- A key in the underside of a toy cube. A fingertip works it; a table or a palm must not.
- Datum: its seat, a collar 11 mm across inside the floor. Up, into the cube, is plus. Sizes in mm.
- Hole: 8.4 across at the seat, 8.6 at the outer face of the floor, which is at -4.1.
- Circuit board: underside at +4.6. Under it hangs a switch, 5.1 square with its corners rounded to 0.8, its button's face at +3.1. The board arrives 2.1 to one side and slides home over the key.
- Rubber bumper between key and switch: 3.6 across, grips the last 1.6 of a 2.2 post, adds 2.0 and needs 0.2 free.
- Travel: 0.95, then a firm stop that spares the switch.
- Load: 30 N from a thumb.
- A second key stands 14 away.
- 60,000 a year.

A thumb's 30 N would crush the switch, so the key needs its own way to the board. A ring round the switch, 3.65 mm high, meets the board after 0.95 mm. It bears on about 37 mm², so 30 N is under 1 MPa.

The ring's bore is 10.4 mm, wide enough for the switch to sit off centre in it while the board slides home. Outside it is 12.6 mm, which leaves 1.4 mm to the next key and also forms the flange that rests on the collar and keeps the key from falling out.

The pressed face ends at -3.7 mm, 0.4 mm inside the floor's outer face, so a flat table or palm passes over it and a fingertip still finds it.

Inside, a post rises to +0.9 mm, which puts the bumper's tip 0.2 mm under the button. The cup round the post keeps the walls at 1.0 to 1.4 mm. The post itself is solid and 2.3 mm thick at its foot, on a face of 1.4 mm, so a shallow sink can show in the middle of the pressed face; under the cube it does no harm. ABS, parted and gated at the flange.

The part in FreeCAD (millimetres):

```python
"""Volume key."""

from math import radians, tan

import FreeCAD as App
import Part
from FreeCAD import Vector

BOTTOM = 1.9
DRAFT = 1
RIB_DRAFT = 0.5
BOARD_T = 1.2
SWITCH_H = 1.5
POST_D = 2.2
BUMPER_SKIRT = 1.6
BUMPER_ROOF = 0.8
BUMPER_NOSE = (1.9, 1.2)
BUMPER_H = BUMPER_SKIRT + BUMPER_ROOF + BUMPER_NOSE[1]
MAIN_TOP = 11.8
MAIN_Z = MAIN_TOP - BOARD_T
KEY_D = 8
KEY_SEAT = 6
KEY_SUNK = 0.4  # so that neither a holding hand nor a toy under the cube presses it
KEY_FREE = 0.2
KEY_TRAVEL = 0.95  # the switch clicks at 0.6, and its bumper takes the rest
KEY_RING = (10.4, 12.6)  # the switch has room in it while the board slides home
KEY_BUMPER_Z = MAIN_Z - SWITCH_H - KEY_FREE - BUMPER_H


def lean(height, angle=RIB_DRAFT):
    return height * tan(radians(angle))


def make_volume_key():
    """A cup with a flange, a post for its bumper, and a ring that stops on the board round the switch; z = 0 is the flange's seat."""
    face, ring = KEY_SEAT - BOTTOM - KEY_SUNK, MAIN_Z - KEY_TRAVEL - KEY_SEAT
    post = KEY_BUMPER_Z + BUMPER_SKIRT - KEY_SEAT + face - 1.4
    bore, rim = KEY_RING[0] / 2, KEY_RING[1] / 2
    key = Part.makeCone(KEY_D / 2 - lean(face), KEY_D / 2, face, Vector(0, 0, -face))
    key = key.makeFillet(0.6, [e for e in key.Edges if abs(e.CenterOfMass.z + face) < 1e-4])
    key = key.fuse(Part.makeCone(rim, rim - lean(ring, DRAFT), ring))
    key = key.cut(Part.makeCone(bore - lean(ring, DRAFT), bore, ring - 1, Vector(0, 0, 1)))
    floor = Vector(0, 0, 1.4 - face)
    key = key.cut(Part.makeCone(KEY_D / 2 - 1.25, KEY_D / 2 - 1.15, face - 0.4, floor))
    key = key.fuse(Part.makeCone(POST_D / 2 + lean(post, DRAFT), POST_D / 2, post, floor))
    return key.removeSplitter()


result = make_volume_key()
Part.show(result)
```
